Dirty water tank of a floor scrubber, under suction while it works.

- Datum: top of the flat shelf it stands on, at the middle of the bay; x left, y back.
- Holds at least 35 L below the float, at 230 high. Vacuum 18 kPa.
- Bay: an oval, half width 222 and half length 300 at its narrowest. Cables climb behind y = 260.
- A lid closes over it at 330 high on a lip seal. Four 26 mm feet at (±171, −98) and (±171, 60) bring 550 N each onto its top.
- From below come two 52 mm standpipes at (40, 150) and (−70, 150) and a 24 mm drain at (−150, 100).
- Four M6 screws hold it down through the shelf, at (±168, −88) and (±168, 10). They go into welded inserts 14 mm across.
- A dirt basket 130 × 160 stands inside at (40, −44) and lifts out by hand.
- The tank is hosed out daily.
- 1,000 a year.

Vacuum shapes this tank more than water does. Eighteen kilopascals press on every wall, and the floor wants to lift off its shelf. I give it an 8 mm wall and an oval plan that bows outward. Four hollow ribs rise 28 mm from the floor, and the basket stands between them, so they keep it in place too. The holes for the fixing inserts lie near the side walls, where the floor lifts least.

The body is 424 × 536 mm and 319 mm high. About 0.184 m² inside and 0.22 m of depth give some 40 L. The ribs and the standpipes take about 2 L of it, so some 38 L remain for the water.

The mouth is 280 × 395 mm, wide enough for the basket and a hand with a hose. It leaves a flat rim for the seal and, beside it, room for the lid's feet close to the wall.

HDPE stands the dirt and takes spin-welded pipes. Rotational moulding makes the closed body in one piece, with a tool that 1,000 a year can pay for. Mouth and holes are cut afterwards.

The part in FreeCAD (millimetres):

```python
"""Recovery tank. z counts from the ground under the scrubber: the shelf's top, the brief's datum, lies at z = 541."""

import math
import FreeCAD as App
import Part
from FreeCAD import Vector

SIDES = (-1, 1)  # right, left
UP = Vector(0, 0, 1)


def oblong(x0, x1, y0, y1, r, z, grow=0):
    """A rectangle with round corners at height z, larger all round by grow."""
    x0, x1, y0, y1, r = x0 - grow, x1 + grow, y0 - grow, y1 + grow, r + grow
    corners = [(x1 - r, y1 - r, 0), (x0 + r, y1 - r, 90), (x0 + r, y0 + r, 180), (x1 - r, y0 + r, 270)]
    arcs = [Part.makeCircle(r, Vector(x, y, z), UP, start, start + 90) for x, y, start in corners]
    edges = []
    for arc, following in zip(arcs, [*arcs[1:], arcs[0]]):
        edges += [arc, Part.makeLine(arc.Vertexes[-1].Point, following.Vertexes[0].Point)]
    return Part.Wire(edges)


def mitred(before, corner, after, grow):
    """A corner of a line in x and y, moved to the right of the way by grow."""
    a, b = (corner - before).normalize(), (after - corner).normalize()
    return corner + Vector(a.y + b.y, -a.x - b.x, 0) * (grow / (1 + a.dot(b)))


def both(points):
    """The points on the left and their mirror images on the right."""
    return [(side * p[0], *p[1:]) for p in points for side in SIDES]


def reach(angle, a, b, n):
    """Radius of a full oval, at an angle from the nose."""
    return (abs(math.sin(angle) / a) ** n + abs(math.cos(angle) / b) ** n) ** (-1 / n)


def oval(z, a, b, centre, n):
    angles = [math.pi + math.tau * k / 32 for k in range(32)]
    points = [Vector(reach(t, a, b, n) * math.sin(t), centre - reach(t, a, b, n) * math.cos(t), z) for t in angles]
    curve = Part.BSplineCurve()
    curve.interpolate(Points=points, PeriodicFlag=True, Parameters=[float(k) for k in range(33)])
    return Part.Wire([curve.toShape()])


def barrel(rows, a, b, wall, centre, n):
    """A loft of ovals through rows of (z, more width and length), less a wall."""
    line = [Vector(out, z, 0) for z, out in rows]
    line = [line[0] * 2 - line[1], *line, line[-1] * 2 - line[-2]]
    moved = [mitred(*line[k : k + 3], -wall) for k in range(len(rows))]
    return Part.makeLoft([oval(p.y, a + p.x, b + p.x, centre, n) for p in moved], True, True)


TANK_Z = 356
BAY_FULLNESS = 2.8  # 2 would be an ellipse
INSERT_D = {6: 14, 8: 18}  # of the welded inserts
PLATE = 5
SUCTION, AIR, DRAIN = (40, 150), (-70, 150), (-150, 100)
PILLAR_L = 180
SHELF_Z = TANK_Z + PILLAR_L
RECOVERY_Z, RECOVERY_TOP, RECOVERY_WAIST, RECOVERY_BEVEL = SHELF_Z + PLATE, 860, 700, 22
RECOVERY_W, RECOVERY_L, RECOVERY_Y, RECOVERY_WALL = 212, 268, -20, 8
RECOVERY_FEET = both([(168, -88), (168, 10)])  # near the wall, where the vacuum hardly lifts the floor
MOUTH = (-140, 140, -215, 180, 80)
SPIGOT_D = 24
SLEEVE_D = 52
BASKET_AT = (SUCTION[0], -44)
RIB_RISE = 28  # two long and two short ribs stiffen the floor against the vacuum, and the basket stands between them
FLOOR_RIBS = [
    *((-132, 132, y - 17, y + 17, 15) for y in (BASKET_AT[1] + side * 106 for side in SIDES)),
    *((x - 15, x + 15, BASKET_AT[1] - 20, BASKET_AT[1] + 20, 14) for x in (BASKET_AT[0] + side * 92 for side in SIDES)),
]


def floor_rib(outline, wall):
    z, height = RECOVERY_Z - 4, RIB_RISE + 4 + wall
    inset = height * math.tan(math.radians(14))
    rib = Part.makeLoft([oblong(*outline, z, wall + 8), oblong(*outline, z + height, wall + 8 - inset)], True, True)
    top = [e for e in rib.Edges if e.CenterOfMass.z > z + height - 0.01]
    return rib.makeFillet(6 + wall, top)


def recovery_body(wall=0):
    edge = RECOVERY_BEVEL + 10
    rows = [(RECOVERY_Z - 10, -3 - edge), (RECOVERY_Z + RECOVERY_BEVEL, -3), (RECOVERY_WAIST, 0), (RECOVERY_TOP - RECOVERY_BEVEL, -3), (RECOVERY_TOP + 10, -3 - edge)]
    body = barrel(rows, RECOVERY_W, RECOVERY_L, wall, RECOVERY_Y, BAY_FULLNESS + wall / 250)  # fuller inside, for an even wall
    body = body.common(Part.makeBox(600, 600, RECOVERY_TOP - RECOVERY_Z - 2 * wall, Vector(-300, -300, RECOVERY_Z + wall)))
    for outline in FLOOR_RIBS:
        body = body.cut(floor_rib(outline, wall))
    return body


def recovery_holes():
    floor = [*((p, SLEEVE_D) for p in (SUCTION, AIR)), (DRAIN, SPIGOT_D), *((p, INSERT_D[6]) for p in RECOVERY_FEET)]
    return [Part.makeCylinder(d / 2, RECOVERY_WALL + 4, Vector(p[0], p[1], RECOVERY_Z)) for p, d in floor]


def make_recovery_tank():
    tank = recovery_body().cut(recovery_body(RECOVERY_WALL))
    tank = tank.cut(Part.Face(oblong(*MOUTH, RECOVERY_TOP)).extrude(UP * (-RECOVERY_WALL - 4)))
    for hole in recovery_holes():
        tank = tank.cut(hole)
    return tank


result = make_recovery_tank()
Part.show(result)
```
